Shade an outdoor camera housing from sun and rain.

Heights are from the housing's underside, lengths from the front of its lid. The lid is 330 mm long, with an arched roof that peaks at 103 mm. Its shoulders are rounded to a radius of 14 mm, centred 61.5 mm out from the middle and 79.3 mm up. A rib along its middle, 9 mm wide, rises to 108.5 mm and has M3 threads at 32, 167 and 302 mm. The housing's front face lies 13 mm ahead of the lid, and its rear face 5 mm behind it.

The lens is Ø54 mm, centred 51 mm up, with its rim 4 mm ahead of the lid. Keep at least 25° above its axis clear. Wire latches on the right side reach 76 mm up and start 84 mm out from the middle; they must open with the shade fitted.

200 a year. Pieces over 350 mm don't fit our tumbler.

An arched section with sloping sides stays the same along its length, which suits an extrusion in 6063 with a 2.5 mm wall. It rests on the rib, so about 5 mm of air separates it from the crown of the lid's roof and the sun heats the shade first. The lid's shoulders set the section's width: its upper corners (the second point of `HOOD_OUTLINE`) lie 76 mm out, which leaves just over 3 mm there. At 69.5 mm out they would leave only 0.5 mm, which extrusion tolerances and paint can close; the shade would then rub there and pass its heat on.

It is 400 mm long. That puts it 45 mm ahead of the housing's front and a little past the rear. From the lens's upper edge to the front of the hood is 54 mm forward and 30.5 mm up, which leaves 29° clear.

The sides end 78 mm up and just under 83 mm out, above and inside the latches' wires. The die rounds those long edges to 0.5 mm.

Three 3.4 mm holes on the crown take the screws. The piece is too long for the tumbler, so a chamfer mill breaks the sawn ends before powder coating.

The model, in build123d:

```python
"""Camera hood. y is up from the housing's underside; z points forward from the lid's rear end, so the lid's front is at z = 330."""

from math import hypot
from build123d import *

UP = (0, 0, 1)
BACK = (0, 1, 0)
UNDER = (Align.CENTER, Align.CENTER, Align.MAX)
CLEAR = {3: 3.4, 4: 4.5, 5: 5.5, 6: 6.6, 8: 9, 12: 12.2, 16: 16.2, 20: 20.2}
GASKET_GAP = 1.2
CAMERA_FRONT = -155
BEZEL_T = 12
TROUGH_L = 330
TROUGH_Y = CAMERA_FRONT + BEZEL_T + GASKET_GAP
CAMERA_WALL = 2.5
HOOD_OUTLINE = [(83, 77.5), (76, 98)]  # the upper corners keep the sides 3 mm off the lid's shoulders
HOOD_H = 111
HOOD_Y = (-200, 200)
HOOD_SCREWS_Y = (-110, 25, 160)
HOOD_EDGE_R = 0.5  # the die rounds the hood's long edges


def at(x, y, z, way=UP, toward=None):
    """A place whose z axis points along way, and whose x axis along toward."""
    return Location(Plane((x, y, z), x_dir=toward, z_dir=way))


def drilled(places, d, depth, blind=False):
    with Locations(*places):
        Cylinder(d / 2, depth, align=UNDER, mode=Mode.SUBTRACT)
    if blind:
        with Locations(*[place * Pos(0, 0, -depth) for place in places]):
            Cone(0, d / 2, 0.3 * d, align=UNDER, mode=Mode.SUBTRACT)


def strip(x, y, mode=Mode.ADD):
    """A rectangle between two values on each axis, in the sketch that is being drawn."""
    with Locations((sum(x) / 2, sum(y) / 2)):
        Rectangle(abs(x[1] - x[0]), abs(y[1] - y[0]), mode=mode)


def crowned(half, height, radii):
    """A section with straight sides under an arched top."""
    with BuildSketch() as sketch:
        with BuildLine():
            Polyline([(-x, y) for x, y in reversed(half)] + half)
            ThreePointArc(half[-1], (0, height), (-half[-1][0], half[-1][1]))
        make_face()
        for (x, y), radius in zip(half, radii):
            if radius:
                fillet([v for v in sketch.vertices() if hypot(abs(v.X) - x, v.Y - y) < 0.01], radius)
    return sketch.sketch


def along(y):
    """Turns a length measured backward from the camera's tilt axis, which lies 141.8 mm behind the lid's front, into z."""
    return TROUGH_Y + TROUGH_L - y


def hood_section():
    (x0, y0), (x1, y1) = HOOD_OUTLINE
    with BuildSketch() as sketch:
        add(crowned([(2 * x0 - x1, 2 * y0 - y1), (x1, y1)], HOOD_H, (0, 15)))
        offset(amount=-CAMERA_WALL, mode=Mode.SUBTRACT)
        strip((-2 * x0, 2 * x0), (0, y0 + 0.5), Mode.SUBTRACT)
        fillet(sketch.vertices().group_by(Axis.Y)[0], HOOD_EDGE_R)
    return sketch.sketch


def hood_screws(z):
    return [at(0, z, along(y), BACK) for y in HOOD_SCREWS_Y]


with BuildPart() as part:
    extrude(Pos(0, 0, along(HOOD_Y[1])) * hood_section(), HOOD_Y[1] - HOOD_Y[0])
    drilled(hood_screws(HOOD_H), CLEAR[3], 4)

result = part.part
```
